- Carries 16 A from a screwed wire into a sprung socket; 600,000 a year.
- Datum: shoulder resting in a plastic insert, z toward the socket, in mm.
- Insert: a 2.6 hole from z 0 to 4.8. Behind the shoulder, a 6.5 square cell, closed at z −10.2.
- Socket, when locked: mouth at z 6.8, bottom at z 15.8, made for a 2.5 pin. Engagement 5 to 8.
- The earth contacts meet with 9 of travel left; the pin must touch at least 1 later.
- Stranded wire, 0.75 to 2.5 mm², stripped 7, comes from the back. An M3 screw from the side at z −6, tightened to 0.5 N m, clamps it through a 0.3 leaf.
- 500 matings at up to 100 °C.

Length comes first. The tip stands at z 13, which gives 6.2 mm of engagement. It touches 2.8 mm after the earth and stays 2.8 mm clear of the socket's bottom. A 1 mm radius on the nose leads it in.

At 2.5 mm diameter the shank has 4.9 mm², so 16 A is 3.3 A/mm². Nothing in the pin has to spring. Free-cutting brass C360 therefore does the job and turns fast, which counts at 600,000 a year. Silver plating keeps the contact resistance low.

The terminal end is 6 mm across and 10 mm long. The wire pocket is 3.2 mm wide and 7.5 mm deep, slightly wider than the screw. It is drilled 0.75 mm off the axis, so the threaded wall is 2.15 mm thick, a little over four turns. At 0.5 N m the screw presses with about 0.5 / (0.2 × 0.003) = 830 N.

The model, in FreeCAD:

```python
"""Pin."""

from math import radians, tan, sqrt

import FreeCAD as App
import Part
from FreeCAD import Vector

M3 = 3
TERMINAL_D = 6
TERMINAL_L = 10
WIRE_D, WIRE_DEPTH, WIRE_OFFSET, CLAMP_Z = 3.2, 7.5, 0.75, -6  # pocket for 0.75 to 2.5 mm2, wider than the screw
PIN_D, PIN_L, PIN_NOSE = 2.5, 13, 1


def drilled(d, depth, point=118):
    """A drilled hole from z = 0 down, with the drill's point."""
    bottom = Vector(0, 0, -depth)
    hole = Part.makeCylinder(d / 2, depth, bottom)
    tip = Part.makeCone(d / 2, 0, d / 2 / tan(radians(point / 2)), bottom, Vector(0, 0, -1))
    return hole.fuse(tip)


def contact():
    """A turned contact with its screw terminal; the wire pocket lies off centre to leave more thread."""
    r = TERMINAL_D / 2
    nose_x, nose_z = PIN_D / 2 - PIN_NOSE, PIN_L - PIN_NOSE
    nose = Part.Arc(
        Vector(PIN_D / 2, 0, nose_z),
        Vector(nose_x + PIN_NOSE / sqrt(2), 0, nose_z + PIN_NOSE / sqrt(2)),
        Vector(nose_x, 0, PIN_L),
    )
    sides = Part.makePolygon([
        Vector(nose_x, 0, PIN_L),
        Vector(0, 0, PIN_L),
        Vector(0, 0, -TERMINAL_L),
        Vector(r, 0, -TERMINAL_L),
        Vector(r, 0, 0),
        Vector(PIN_D / 2, 0, 0),
        Vector(PIN_D / 2, 0, nose_z),
    ])
    profile = Part.Face(Part.Wire(sides.Edges + [nose.toShape()]))
    body = profile.revolve(Vector(0, 0, 0), Vector(0, 0, 1), 360)

    pocket = drilled(WIRE_D, WIRE_DEPTH).rotated(Vector(0, 0, 0), Vector(1, 0, 0), 180)
    body = body.cut(pocket.translated(Vector(0, -WIRE_OFFSET, -TERMINAL_L)))
    screw = Part.makeCylinder(M3 / 2, TERMINAL_D, Vector(0, -WIRE_OFFSET, CLAMP_Z), Vector(0, 1, 0))
    return body.cut(screw)


result = contact()
Part.show(result)
```
